When a power screwdriver reaches its set depth, its carriage lands on this collar. The operator moves the collar along a rod to change the depth.

Requirements, measured from the rod's axis and the carriage's underside at rest:
- Rod: ground, 6 mm diameter, upright and smooth. It must not be marked.
- Upper face set anywhere from 40 to 54 mm below the carriage, with one hand tool from the front.
- Carriage: flat underside, with an 8 mm bush round the rod.
- Load: 121 N downwards at each landing. It must hold at least 900 N without slipping, as landings are not gentle.
- Nearest neighbour: a round housing under the carriage, whose surface is 14.5 mm from the axis.
- Workshop air with some oil.
- 400 a year.

A set screw would mark the rod, so the collar grips by friction all round: a split ring with one clamp screw. It is turned from stainless 303, then drilled and slit.

It is 20 mm in diameter and 10 mm high, which gives the carriage a landing face well outside the 8 mm bush and stays 4.5 mm clear of the housing. The bore is reamed to 6 mm and the slit is 1 mm wide.

An M4 screw at 3 N m clamps with about 3 / (0.2 × 0.004) = 3,750 N. With friction of 0.15 on both halves, that holds 2 × 0.15 × 3,750 = 1,125 N.

Oil can bring friction down to 0.1, and that sum to 750 N. But the ring closes about the wall opposite the slit, whose middle is 6.5 mm from the axis, and the screw pulls 6.2 mm from the axis on the other side. If the ring closed freely, this lever would press each half on the rod with 3,750 × 12.7 / 6.5 = 7,330 N, and oiled, that would hold 2 × 0.1 × 7,330 = 1,466 N.

But the ring is stiff. On an f7 rod, its H7 bore may have to close by 0.034 mm. Its wall is 7 mm thick and 10 mm high (I = 286 mm⁴), and as a curved beam of 6.5 mm mean radius it closes by 2 × 6.5² × (6.2 + 0.785 × 6.5) / (193,000 × 286) = 0.0000173 mm for each newton of the screw's force. Bending thus takes up to 0.034 / 0.0000173 = 1,970 N. The 1,780 N left hold only 2 × 0.1 × 1,780 × 12.7 / 6.5 = 696 N on an oiled rod, which misses the 900 N.

So the screw must be of class 12.9 and be tightened to 4 N m. It then clamps with 4 / (0.2 × 0.004) = 5,000 N. Bending leaves 3,030 N of that, which hold 2 × 0.1 × 3,030 × 12.7 / 6.5 = 1,184 N, oiled and at the loosest fit.

The screw runs 6.2 mm from the axis, leaving nearly 1 mm of metal between its clearance hole and the bore. Its head sits in an 8 mm counterbore, 6 mm deep from the front. The 1 mm cheeks above and below the head tie the clamping ear to the ring.

CAD program (build123d, mm):

```python
"""Depth collar. z = 0 is its own underside, on the rod's axis; z runs up, and the front is -y."""

import math
from collections import namedtuple
from build123d import *

LEAD = 0.5  # lead-in chamfer
CHAMFER = 0.3  # the same on small ends, and at the mouth of a fit
REAM_STOCK = 0.15  # a reamed hole is drilled so much smaller
POINT = math.tan(math.radians(31))  # height of a 118 degree drill point for each mm of radius
METRIC = {3: (0.5, 3.4, 6.5, 5.5, 2.5), 4: (0.7, 4.5, 8, 7, 3), 5: (0.8, 5.5, 9.5, 8.5, 4), 6: (1, 6.6, 11, 10, 5)}
ROD_D = 6  # ground bar, f7
COLLAR_D, COLLAR_H, COLLAR_SLIT, COLLAR_SCREW, COLLAR_SEAT = 20, 10, 1, 6.2, -4  # its screw, of class 12.9, is tightened to 4 N m
DOWN = (0, 0, -1)
REAR = (0, 1, 0)
Drilling = namedtuple("Drilling", "at way d depth through tap seat fit flat lead", defaults=(False, None, None, 0, False, CHAMFER))


def tapped(at, way, size, depth, through=False):
    pitch = METRIC[size][0]
    return Drilling(at, way, size - pitch, depth if through else depth + 3 * pitch, through, tap=(size, depth))


def reamed(at, way, d, depth, through=False):
    return Drilling(at, way, d, depth, True, fit=depth) if through else Drilling(at, way, d - REAM_STOCK, depth + 1.5, fit=depth + 0.5)


def pocket(at, way, d, depth, fit=False, through=False):
    return Drilling(at, way, d, depth, through, fit=depth * fit, flat=True)


def fit_diameter(hole):
    return hole.d if hole.through or hole.flat else hole.d + REAM_STOCK


def section(points, plane=Plane.XZ):
    """Half the section of a round piece, from (diameter, height) points."""
    with BuildSketch(plane) as sketch:
        with BuildLine():
            Polyline([(d / 2, z) for d, z in points], close=True)
        make_face()
    return sketch.sketch


def drill(holes):
    """Cuts each hole of a list into the piece that is being built."""
    for hole in holes:
        steps = [(fit_diameter(hole) + 2 * hole.lead, 0)] if hole.fit and hole.lead else []
        if hole.fit:
            steps += [(fit_diameter(hole), hole.lead), (fit_diameter(hole), hole.fit)]
        if hole.seat:
            steps += [(hole.seat[0], 0), hole.seat]
        if hole.tap:
            steps += [(hole.tap[0], hole.seat[1] if hole.seat else 0), hole.tap]
        reached = steps[-1][1] if steps else 0
        if reached < hole.depth:
            steps += [(hole.d, reached), (hole.d, hole.depth)]
        tip = hole.depth + (0 if hole.through or hole.flat else hole.d / 2 * POINT)
        mouth = Plane(hole.at, z_dir=hole.way)
        revolve(section([(0, 0), *steps, (0, tip)], Plane(hole.at, x_dir=mouth.x_dir, z_dir=-mouth.y_dir)), Axis(hole.at, hole.way), mode=Mode.SUBTRACT)


def block(xs, ys, zs, mode=Mode.ADD):
    """A box between two values on each axis."""
    with Locations((sum(xs) / 2, sum(ys) / 2, sum(zs) / 2)):
        Box(abs(xs[1] - xs[0]), abs(ys[1] - ys[0]), abs(zs[1] - zs[0]), mode=mode)


COLLAR_OUTSIDE = [(COLLAR_D - 2 * LEAD, 0), (COLLAR_D, LEAD), (COLLAR_D, COLLAR_H - LEAD), (COLLAR_D - 2 * LEAD, COLLAR_H)]
COLLAR_HOLES = [
    reamed((0, 0, COLLAR_H), DOWN, ROD_D, COLLAR_H, True),
    pocket((COLLAR_SCREW, -COLLAR_D / 2, COLLAR_H / 2), REAR, METRIC[4][2], COLLAR_D / 2 + COLLAR_SEAT),  # counterbore for the screw's head; its cheeks carry the ear
    tapped((COLLAR_SCREW, COLLAR_SEAT, COLLAR_H / 2), REAR, 4, COLLAR_D / 2 - COLLAR_SEAT, True)._replace(seat=(METRIC[4][1], -COLLAR_SEAT)),
]

with BuildPart() as collar:
    revolve(section([(0, 0), *COLLAR_OUTSIDE, (0, COLLAR_H)]), Axis.Z)
    drill(COLLAR_HOLES)
    block((0, COLLAR_D), (-COLLAR_SLIT / 2, COLLAR_SLIT / 2), (0, COLLAR_H), Mode.SUBTRACT)

result = collar.part
```
